Design the shell of a small three-phase pump motor that stands upright and is splashed with coolant. Datum: its lower joint face on the shaft axis, z up.

- Below: an iron seat, 140 mm across, with a 125.96 mm spigot 4 mm high. M8 threads at y ±82, in ears whose tops lie at z −5. The bolts get 5 N m.
- Stator: 120.08 mm outside, z 33 to 73, pressed in from below; end turns from z 10 to 96, from 34.5 out to 52 mm radius. The rotor runs 0.3 mm inside it, and its end ring reaches up to z 81.
- Upper bearing: 35 mm outside, z 86 to 97, with a 2 mm wave washer above.
- Terminal box on the +x side, 60 × 94 mm, on a 47 × 90 mm gasket, both centred at z 76: M4 screws 16 mm either side and 37 mm up and down, an earth screw 16 mm toward +y and 26 mm down, and leads entering 31 mm up.
- Rating plate on top, two 2.5 mm studs 56 mm apart.
- Height limit: z 150. Quantity: 3,000 a year.

The 0.3 mm air gap rules this part. Spigot bore, stator seat and bearing pocket all open downward, so they can be bored in one chucking and share an axis. The stator stops against a shoulder at z 73.

Grey iron, sand cast mouth down over a core, gives a closed top against splash and carries the stator's heat outward through 7 to 8 mm of wall. The outside tapers by 2° for draft. The pad for the terminal box leans with it and is milled flat, with blind M4 threads and a 20 mm hole for the leads.

The bearing hub hangs from the ceiling inside the end turns. Its pocket has a 1.5 mm lead-in, so the bearing finds it when the housing is lowered.

The ears are 10 mm thick and start 3 mm above the joint, so the rims meet first. A bolt at 5 N m pulls about 3.1 kN, 12 mm outside the rim: some 68 MPa.

CAD program (FreeCAD, mm):

```python
"""Motor housing. The brief's datum, the lower joint face, lies at z 246 here."""

import FreeCAD as App
import Part
from FreeCAD import Vector
from math import atan2, cos, hypot, pi, radians, sin, tan

FILLET = 3
CLEAR = {3: 3.4, 4: 4.5, 5: 5.5, 8: 9}  # clearance holes, by screw
MOTOR_Z = 246  # lower joint face
BAND_Z = 266
SHOULDER_Z = 369
TOP_Z = 377
MOTOR_D = 140
EAR_TIP = 92
EAR_W = (35, 26)  # at the root and at the tip
EAR_BOLT_Y = 82
HOUSING_EAR = (249, 259)
SPIGOT = (126, 4)
CUP_D = 138.5
TOP_D = 118
PAD_X = 70
PAD_W = 57
PAD_STOCK = 1.5
PAD_LEAN = 2
ROOM_D = (116, 113)
CEILING_Z = 370
UPPER_HUB = (48, 29)  # outside and cored hole
UPPER_HUB_Z = 330
PAD_THREAD = 7.5
UPPER = (15, 35, 11, 21.4)  # 6202, floating under the wave washer
POCKET_PLAY = 0.015
UPPER_Z = 332
WAVE = (29, 34.5, 0.4, 2)  # bore, outside, strip, fitted height
POCKET_Z = UPPER_Z + UPPER[2] + WAVE[3]
POCKET_LEAD = 1.5
CORE_Z = 279
CORE_H = 40
STATOR_D = 120
BOX_Z = 322
BASE_SCREWS = [(x, y) for x in (-16, 16) for y in (-37, 37)]
EARTH = (16, -26)
LEAD_Y = 31
LEAD_HOLE = 20
PLATE_PINS = 56
STUD = (2.5, 4)
LEAN = tan(radians(PAD_LEAN))
PAD = App.Placement(
    Vector(PAD_X - (BOX_Z - MOTOR_Z) * LEAN, 0, BOX_Z),
    App.Rotation(
        Vector(0, 1, 0),
        Vector(-sin(radians(PAD_LEAN)), 0, cos(radians(PAD_LEAN))),
        Vector(cos(radians(PAD_LEAN)), 0, sin(radians(PAD_LEAN))),
        "ZXY",
    ),
)


def turned(*points):
    """A solid of revolution about Z, from points of radius and height."""
    outline = [Vector(r, 0, z) for r, z in points]
    face = Part.Face(Part.makePolygon(outline + outline[:1]))
    return face.revolve(Vector(0, 0, 0), Vector(0, 0, 1), 360)


def ear_outline(z, inset):
    """The outline of the ear on +Y, with its sides and tip drawn in by inset."""
    root = MOTOR_D / 2 - 6
    a = atan2((EAR_W[0] - EAR_W[1]) / 2, EAR_TIP - root)
    r = FILLET - inset
    x, y = EAR_W[1] / 2 - FILLET * (1 - sin(a)) / cos(a), EAR_TIP - FILLET  # corner's centre
    mid = (a + pi / 2) / 2
    foot = Vector(EAR_W[0] / 2 - inset / cos(a), root, z)
    start = Vector(x + r * cos(a), y + r * sin(a), z)
    middle = Vector(x + r * cos(mid), y + r * sin(mid), z)
    end = Vector(x, y + r, z)
    foot2, start2, middle2, end2 = [Vector(-v.x, v.y, v.z) for v in (foot, start, middle, end)]
    return Part.Wire([
        Part.LineSegment(foot, start).toShape(),
        Part.Arc(start, middle, end).toShape(),
        Part.LineSegment(end, end2).toShape(),
        Part.Arc(end2, middle2, start2).toShape(),
        Part.LineSegment(start2, foot2).toShape(),
        Part.LineSegment(foot2, foot).toShape(),
    ])


def ears():
    low, high = HOUSING_EAR
    ear = Part.makeLoft([ear_outline(low, 0), ear_outline(high, (high - low) * LEAN)], True, True)
    # the root's edge stays sharp inside the band
    rim = [e for e in ear.Edges if e.CenterOfMass.z > high - 0.01 and e.CenterOfMass.y > MOTOR_D / 2]
    ear = ear.makeFillet(1, rim)
    return [ear, ear.rotated(Vector(0, 0, 0), Vector(0, 0, 1), 180)]


def pad_foot(height):
    """The pad's stock, leaning in from the parting, up or down."""
    parting = HOUSING_EAR[0]
    inner, x, y = PAD_X + PAD_STOCK - 24, PAD_X + PAD_STOCK - FILLET, PAD_W / 2
    inset = abs(height) * LEAN
    sides = Part.Face(Part.makePolygon([
        Vector(inner, -y, parting),
        Vector(inner, y, parting),
        Vector(inner, y - inset, parting + height),
        Vector(inner, -y + inset, parting + height),
        Vector(inner, -y, parting),
    ])).extrude(Vector(x - inner, 0, 0))
    # the round corners run out into the machined face of the pad below this height
    rise = min(height, 50)
    (z1, r1), (z2, r2) = sorted([(parting, FILLET), (parting + rise, FILLET - abs(rise) * LEAN)])
    corner = Part.makeCone(r1, r2, z2 - z1, Vector(x, y - FILLET, z1), Vector(0, 0, 1), 90)
    front = Part.makeBox(FILLET, PAD_W - 2 * FILLET, z2 - z1, Vector(x, -y + FILLET, z1))
    return sides.multiFuse([front, corner, corner.mirror(Vector(0, 0, 0), Vector(0, 1, 0))]).removeSplitter()


def housing_body():
    """The cup with its pad, band and ears, still solid; it parts under the ears."""
    r, parting, top = MOTOR_D / 2, HOUSING_EAR[0], TOP_Z + 5

    band = turned((0, parting), (r, parting), (r - 0.4, BAND_Z - 0.5), (r - 2, BAND_Z + 1), (0, BAND_Z + 1))
    band = band.multiFuse(ears()).removeSplitter()
    # where the ears meet the band
    roots = [
        e for e in band.Edges
        if parting + 0.1 < e.CenterOfMass.z < HOUSING_EAR[1] + 1
        and abs(e.CenterOfMass.y) > 60
        and all(hypot(v.X, v.Y) < r + 0.01 for v in e.Vertexes)
    ]
    band = band.makeFillet(2, roots)

    height = top - parting
    body = Part.makeCone(CUP_D / 2, CUP_D / 2 - height * LEAN, height, Vector(0, 0, parting))
    body = body.fuse(pad_foot(height)).removeSplitter()
    # where the pad's sides meet the cup
    body = body.makeFillet(2, [e for e in body.Edges if e.Length > 100 and parting + 1 < e.CenterOfMass.z < top - 1])
    shoulder = CUP_D / 2 - (SHOULDER_Z - parting) * LEAN
    body = body.common(turned((0, parting), (EAR_TIP, parting), (EAR_TIP, SHOULDER_Z), (shoulder + 0.2, SHOULDER_Z), (TOP_D / 2, TOP_Z), (0, TOP_Z))).removeSplitter()
    body = body.makeFillet(2, [e for e in body.Edges if e.CenterOfMass.z > TOP_Z - 0.01])
    rim = turned((0, MOTOR_Z), (r - 0.1, MOTOR_Z), (r, parting), (0, parting))
    return body.multiFuse([band, rim, pad_foot(MOTOR_Z - parting)]).removeSplitter()


def housing_room(bottom=MOTOR_Z):
    """The cored room of the housing, round the upper bearing's hub."""
    outside, hole, hub = UPPER_HUB[0] / 2, UPPER_HUB[1] / 2, UPPER_HUB_Z
    room = turned((0, bottom), (ROOM_D[0] / 2, bottom), (ROOM_D[0] / 2, CORE_Z + CORE_H), (ROOM_D[1] / 2, CEILING_Z), (outside + 1, CEILING_Z), (outside, hub), (hole, hub), (hole - 1, CEILING_Z), (0, CEILING_Z))
    ceiling = [e for e in room.Edges if isinstance(e.Curve, Part.Circle) and e.CenterOfMass.z > CEILING_Z - 0.01]
    return room.makeFillet(FILLET, ceiling)


def pad_hole(x, y, radius, depth):
    """A hole's tool, square to the pad."""
    return Part.makeCylinder(radius, depth, Vector(x, y, -depth)).transformed(PAD.toMatrix())


housing = housing_body().cut(housing_room())
housing = housing.cut(Part.makeBox(300, 300, 50, Vector(-150, -150, 0)).transformed(PAD.toMatrix()))

for d, z in ((SPIGOT[0], MOTOR_Z + SPIGOT[1] + 1), (STATOR_D + 1, CORE_Z - 2), (STATOR_D, CORE_Z + CORE_H), (UPPER[1] + POCKET_PLAY, POCKET_Z)):
    housing = housing.cut(Part.makeCylinder(d / 2, z - MOTOR_Z, Vector(0, 0, MOTOR_Z)))
for y in (-EAR_BOLT_Y, EAR_BOLT_Y):
    housing = housing.cut(Part.makeCylinder(CLEAR[8] / 2, 20, Vector(0, y, MOTOR_Z)))
housing = housing.removeSplitter()

hub_edges = [e for e in housing.Edges if isinstance(e.Curve, Part.Circle) and abs(e.CenterOfMass.z - UPPER_HUB_Z) < 0.1]
housing = housing.makeChamfer(POCKET_LEAD, [min(hub_edges, key=lambda e: e.Curve.Radius)])

housing = housing.cut(pad_hole(0, LEAD_Y, LEAD_HOLE / 2, 18))
for x, y in BASE_SCREWS + [EARTH]:
    housing = housing.cut(pad_hole(x, y, 2, PAD_THREAD))  # M4
for x in (-PLATE_PINS / 2, PLATE_PINS / 2):
    housing = housing.cut(Part.makeCylinder(STUD[0] / 2, STUD[1], Vector(x, 0, TOP_Z - STUD[1])))

result = housing
Part.show(result)
```
